Three places in a steel control cabinet need the same bracket: behind the door sill, on the door and on the bottom flap. Each holds the pivot screw of a slotted stay clear of the sheet.

Take the mounting surface and the line through its two studs as datum. The studs are M6, 28 mm apart, each with a welded flange 7.5 mm across and 1 mm high. The pivot axis runs parallel to the surface, 20 mm off it, midway between the studs. The screw's seat lies 30 mm from the stud line and faces away from it. The screw is a shoulder screw with 7 mm of M5 thread; at the sill a 16 mm washer also lies on the seat.

The door's bracket has the worst load: 335 N along the surface and 132 N away from it, 1.5 mm beyond the seat.

Room: 11.5 mm past the stud line on the side away from the seat, and 56 mm along it. Indoor use; 1,800 a year.

A seat square to the mounting surface calls for an angle. I laser cut it from 5 mm S235, bend it once, tap it and zinc plate it. One pattern serves all three places.

The thickness comes from the thread: 5 mm gives M5 six turns without a nut behind. The leg with the seat runs 9 mm past the pivot axis, so the 16 mm washer is fully supported.

The foot is 50 mm wide and 40 mm long, which ends it 10 mm past the studs, inside the room. Its two holes are 8.5 mm, not the usual 6.6 mm for M6, because they must drop over the studs' 7.5 mm flanges; otherwise the foot would stand 1 mm off the sheet. Flange nuts, 14.2 mm across, cover these holes.

The outward pull bends the foot most at the holes, where 33 x 5 mm remains: 132 x 31.5 / 137 mm³ = 30 MPa. The sideways pull lies in the plane of the seat, where the leg is stiff, but it also loads the foot at the holes. It twists the foot about its mid-thickness, 17.5 mm below the pivot axis: 335 x 17.5 / (0.22 x 33 x 5²) = 32 MPa of shear. It bends the foot in its own plane: 335 x 31.5 / 1,400 mm³ = 8 MPa. All together that is √(38² + 3 x 32²) = 67 MPa, against a yield of 235 MPa.

The model, in build123d:

```python
"""Stay lug."""

from build123d import *

SHOULDER_THREAD = (5, 7)
LUG_T, LUG_W, LUG_FOOT, LUG_REACH, LUG_TIP_R, LUG_STUD_PITCH, LUG_STUD_IN = 5, 50, 40, 20, 9, 28, 30
STUD_HOLE = {3: 5.5, 6: 8.5, 8: 11}  # clears the flange of a stud that is welded out of place


def folded(points, t, grown=0):
    """The section of a sheet that lies to the left of a line and is bent at its corners; grown is added all round."""
    line = [Vector(p) for p in points]
    left = [Vector(0, 0, 1).cross(b - a).normalized() * t for a, b in zip(line, line[1:])]
    other = [p + n for p, n in zip(line, [left[0], *((a + b) / (1 + a.dot(b) / t ** 2) for a, b in zip(left, left[1:])), left[-1]])]
    with BuildSketch() as section:
        Polygon(*line, *other[::-1], align=None)
        for k in range(1, len(line) - 1):
            outside, inside = (line[k], other[k]) if left[k - 1].cross(left[k]).Z > 0 else (other[k], line[k])
            fillet(section.vertices().sort_by_distance(outside)[0], 2 * t)
            fillet(section.vertices().sort_by_distance(inside)[0], t)
        if grown:
            offset(amount=grown)
    return section.sketch


LUG_STUDS = [Location((s * LUG_STUD_PITCH / 2, -LUG_REACH, -LUG_STUD_IN), (-90, 0, 0)) for s in (-1, 1)]


def angle_lug(width, reach, foot):
    """An angle that stands on y = -reach. Origin: its tapped hole, on the outer face."""
    with BuildPart() as angle:
        extrude(Plane.YZ * folded([(LUG_TIP_R, 0), (-reach, 0), (-reach, -foot)], LUG_T), width / 2, both=True)
        fillet(angle.edges().filter_by(Axis.Z).group_by(Axis.Y)[-1], LUG_TIP_R - 1)
        Hole(SHOULDER_THREAD[0] / 2)
    return angle.part


with BuildPart() as lug:
    add(angle_lug(LUG_W, LUG_REACH, LUG_FOOT))
    fillet(lug.edges().filter_by(Axis.Y).group_by(Axis.Z)[0], LUG_T)
    with Locations(LUG_STUDS):
        Hole(STUD_HOLE[6] / 2)

result = lug.part
```
